Six fingers on a gripper reach under a row of cartons and keep it from dropping. They stick out of a round steel crossbar, 16 mm in diameter, which will be bored to suit. Distances are from the bar's axis, forwards.

The row begins at 30 mm, its middle is at 148 and its far side at 266. The finger must pass the middle, so that the row cannot tip off. A jaw plate's lower edge stands 9 mm above the bar's axis, and the finger passes beneath it.

In an emergency stop a finger normally takes 60 N at the row's middle. If a row jams, one finger may get all 200 N at its free end, and must spring back. Indoors. 1,800 a year.

A plain round bar is the simplest finger: sawn to length, deburred, pushed through the crossbar and welded. At 10 mm diameter it passes 4 mm under the jaw plate.

It is 190 mm long. Set flush with the bar's rear, it ends 182 mm ahead of the axis, 34 mm past the row's middle, and 174 mm stand free. The normal 60 N, 140 mm from the bar, gives 60 × 140 / 98 = 86 MPa and about half a millimetre of sag.

The jammed row settles the material. 200 N at the tip gives 200 × 174 / 98 = 355 MPa, right at the yield point of S355, so such a finger could stay bent. Quenched and tempered 42CrMo4 springs back. In return it must be preheated for welding.

The part in CadQuery (millimetres):

```python
"""Tine. It points along +z from its rear end at z = 0; the crossbar's axis crosses it at z = 8."""

import cadquery as cq

TINE_D = 10
TINE_L = 190
length = TINE_L

wire = cq.Workplane("XY").circle(TINE_D / 2).extrude(length)

result = wire
```
